Design the housing that carries the shoulder drive of a palletizing robot. It lies level in a welded steel turret, on two 20 mm cradle plates cut to a radius of 165 mm, and the turret's other plates are fitted to the same outside. Datum: the reducer's end face, on the axis. The plates begin 15 and 165 mm from it.

At the datum sits the reducer. Its flange is 330 mm across, with 16 M12 screws of class 12.9 on a 306 mm circle, the first at 11.25°. Its 280 mm spigot reaches 56.5 mm in, with an O-ring near the flange.

At 190 mm sits the motor's flange, 300 mm across. It has a 240 mm spigot, 20 mm long with an O-ring, and eight M10 screws on a 260 mm circle, the first at 22.5°.

The drive's peak torque is 12,250 N m. Both spigots must share one axis closely, since the motor's gear runs inside the reducer. The inside holds grease. We build 150 a year.

A thick ring that is welded into a cradle and bored afterwards suits both the load and the fit. I turn it from S235 hollow bar, thicker than 330 and cut some 196 long, bring the outside to 330, and leave stock on seats and faces. Once the turret is welded and stress-relieved, the reducer's face and both seats are cut in one set-up, which puts them on one axis.

The 280 seat is 58 deep for a spigot of 56.5. Behind it the bore steps to 276, a stretch that needs no fine finish. The last 40 narrow to 240 for the motor's flange, and that thick end has room for M10 threads on 260.

The wall at the reducer is 25, which holds M12 threads 25 deep. At an estimated 55 kN a screw, friction carries 16 x 55 x 0.15 x 0.153 = 20 kN m, above the peak. Two holes between the screws, sunk at both ends, hold the ring for welding and machining.

The model, in build123d:

```python
"""Shoulder barrel. Both faces and both seats are cut on the welded and stress-relieved turret."""

from collections import namedtuple
from math import cos, radians, sin
from build123d import *

DEEP_TOOLING = 9
TOOLING_SINK = (14, 8)
PILOT = 4  # depth of the recess that centres a reducer's carrier
BARREL_D, BARREL_Y, BARREL_NECK, BARREL_NECK_LONG = 330, -150, 240, 40
BLACK_CIRCLE = 260
BARREL_SEAT = 58
BORE_RELIEF = 4
RING_Y = 92
Reducer = namedtuple("Reducer", "name ratio carrier spigot flange flange_from flange_to long case_circle case_screws case_screw out_circle out_screws out_screw dowel sun hollow kg outlet")
SHOULDER_REDUCER = Reducer("two-stage cycloidal reducer size 500, 200:1, 4900 N m at 15 rpm, 5280 at 12 rpm, 6800 at 5 rpm", 200, 240, 280, 330, 28, 56, 135, 306, 16, 12, 186, 12, 16, 12, 34, 0, 54, (0, 75))
PITCH = {3: 0.5, 4: 0.7, 5: 0.8, 6: 1, 8: 1.25, 10: 1.5, 12: 1.75, 16: 2, 20: 2.5}
TAP_DRILL = {3: 2.5, 4: 3.3, 5: 4.2, 6: 5, 8: 6.8, 10: 8.5, 12: 10.2, 16: 14, 20: 17.5}
POINT = 0.3  # length of a twist drill's point, in diameters
CLEAR = {3: 3.4, 4: 4.5, 5: 5.5, 6: 6.6, 8: 9, 10: 11, 12: 13.5, 16: 17.5, 20: 22}
COUNTERBORE = {5: 10, 6: 11, 8: 15, 10: 18, 12: 20}


def polar(radius, angle, about=(0, 0)):
    return about[0] + radius * cos(radians(angle)), about[1] + radius * sin(radians(angle))


def turned(point, angle):
    c, s = cos(radians(angle)), sin(radians(angle))
    return point[0] * c - point[1] * s, point[0] * s + point[1] * c


def ring(count, circle, first=0):
    return [polar(circle / 2, first + k * 360 / count) for k in range(count)]


SHOULDER_OUTPUT = RING_Y + PILOT
BARREL_LONG = SHOULDER_OUTPUT - SHOULDER_REDUCER.flange_to - BARREL_Y
HANGING = (Align.CENTER, Align.CENTER, Align.MAX)
NORMALS = {"+X": (1, 0, 0), "-X": (-1, 0, 0), "+Y": (0, 1, 0), "-Y": (0, -1, 0), "+Z": (0, 0, 1), "-Z": (0, 0, -1)}


class Holes(namedtuple("Holes", "kind size face level at depth through sink turn", defaults=(True, 0, 0))):
    """Like holes in one face. kind: drilled, reamed, bored or spotfaced (size: diameter); clear, tapped, counterbored or countersunk (size: thread).
    face: the way that face looks; level: its coordinate; at: the other two coordinates of each hole; turn: how far face and holes are then turned about z."""

    def points(self):
        k = "XYZ".index(self.face[1])
        return [(*turned((x, y), self.turn), z) for x, y, z in ((*p[:k], self.level, *p[k:]) for p in self.at)]

    def normal(self):
        return (*turned(NORMALS[self.face], self.turn), NORMALS[self.face][2])

    def mouths(self):
        return [Plane(p, z_dir=self.normal()).location for p in self.points()]

    def seats(self, piece=Location(), lift=0):
        """Where the screws of these holes sit, on a piece that is placed so."""
        return [piece * mouth * Pos(0, 0, lift - self.sink) for mouth in self.mouths()]

    def threads(self):
        ends = [(p, tuple(Vector(p) - Vector(self.normal()) * self.depth)) for p in self.points()]
        return [{"male": False, "d": self.size, "pitch": PITCH[self.size], "from": a, "to": b} for a, b in ends]


def cut_holes(*patterns):
    for holes in patterns:
        size, depth = holes.size, holes.depth
        d = CLEAR[size] if holes.kind in ("clear", "counterbored", "countersunk") else size
        with Locations(*holes.mouths()):
            Cylinder(d / 2, depth, align=HANGING, mode=Mode.SUBTRACT)
            if holes.kind == "tapped" and not holes.through:
                Cylinder(TAP_DRILL[size] / 2, depth + 3 * PITCH[size], align=HANGING, mode=Mode.SUBTRACT)
            if holes.kind == "drilled" and not holes.through:
                with Locations((0, 0, -depth)):
                    Cone(0, d / 2, POINT * d, align=HANGING, mode=Mode.SUBTRACT)
            if holes.kind == "counterbored":
                Cylinder(COUNTERBORE[size] / 2, holes.sink, align=HANGING, mode=Mode.SUBTRACT)
            if holes.kind == "countersunk":  # ISO 10642 head
                Cone(d / 2, 1.12 * size, 1.12 * size - d / 2, align=HANGING, mode=Mode.SUBTRACT)
            if holes.kind == "bored":
                Cone(d / 2, d / 2 + 0.5, 0.5, align=HANGING, mode=Mode.SUBTRACT)


class Turned(namedtuple("Turned", "start outside inside grooves edge root", defaults=((), (), 0.8, 0))):
    """A round piece along z. outside, inside: steps (diameter, up to z), where a diameter of 0 is solid; grooves: (diameter at the bottom, from z, width, inside?).
    Every outer corner is chamfered by edge; inner corners above z = 0 are filled by root."""

    def corners(self):
        end, points = self.outside[-1][1], []
        for steps, way in ((self.outside, 1), (self.inside or [(0, end)], -1)):
            side = [p for (d, z), low in zip(steps, (self.start, *(z for _, z in steps))) for p in ((d / 2, low), (d / 2, z))]
            points += side[::way]
        chamfered = []
        for a, b, c in zip(points[-1:] + points, points, points[1:] + points[:1]):
            u, v = Vector(b) - Vector(a), Vector(c) - Vector(b)
            size = min(self.edge if u.cross(v).Z > 0 else self.root * (b[1] > 0), 0.4 * u.length, 0.4 * v.length)
            if b[0] > 0 and size:
                chamfered += [tuple(Vector(b) - u.normalized() * size)[:2], tuple(Vector(b) + v.normalized() * size)[:2]]
            else:
                chamfered.append(b)
        return chamfered

    def section(self):
        with BuildSketch(Plane.XZ) as half:
            Polygon(*self.corners(), align=None)
            for d, z, width, inside in self.grooves:
                with Locations((d / 2, z)):
                    Rectangle(5, width, align=(Align.MAX if inside else Align.MIN, Align.MIN), mode=Mode.SUBTRACT)
        return half.sketch


def ring_tooling(reducer, long):
    """Two holes through a reducer's housing, between its screws. They are opened out at both ends, so that the screws' heads lie below the faces that are trued."""
    at = ring(2, reducer.case_circle)
    return [Holes("drilled", d, face, level, at, deep, through) for face, level in (("-Z", 0), ("+Z", long)) for d, deep, through in ((*TOOLING_SINK, False), (DEEP_TOOLING, long / 2, True))]


def case_bolts(reducer):
    return ring(reducer.case_screws, reducer.case_circle, 180 / reducer.case_screws)


BARREL = Turned(0, [(BARREL_D, BARREL_LONG)], [(SHOULDER_REDUCER.spigot, BARREL_SEAT), (SHOULDER_REDUCER.spigot - BORE_RELIEF, BARREL_LONG - BARREL_NECK_LONG), (BARREL_NECK, BARREL_LONG)], edge=1)
BARREL_TOOLING = ring_tooling(SHOULDER_REDUCER, BARREL_LONG)
BARREL_HOLES = [Holes("tapped", 12, "-Z", 0, case_bolts(SHOULDER_REDUCER), 25, False), Holes("tapped", 10, "+Z", BARREL_LONG, ring(8, BLACK_CIRCLE, 22.5), 18, False)]

with BuildPart() as barrel:
    revolve(BARREL.section(), Axis.Z)
    cut_holes(*BARREL_HOLES, *BARREL_TOOLING)

result = barrel.part
```
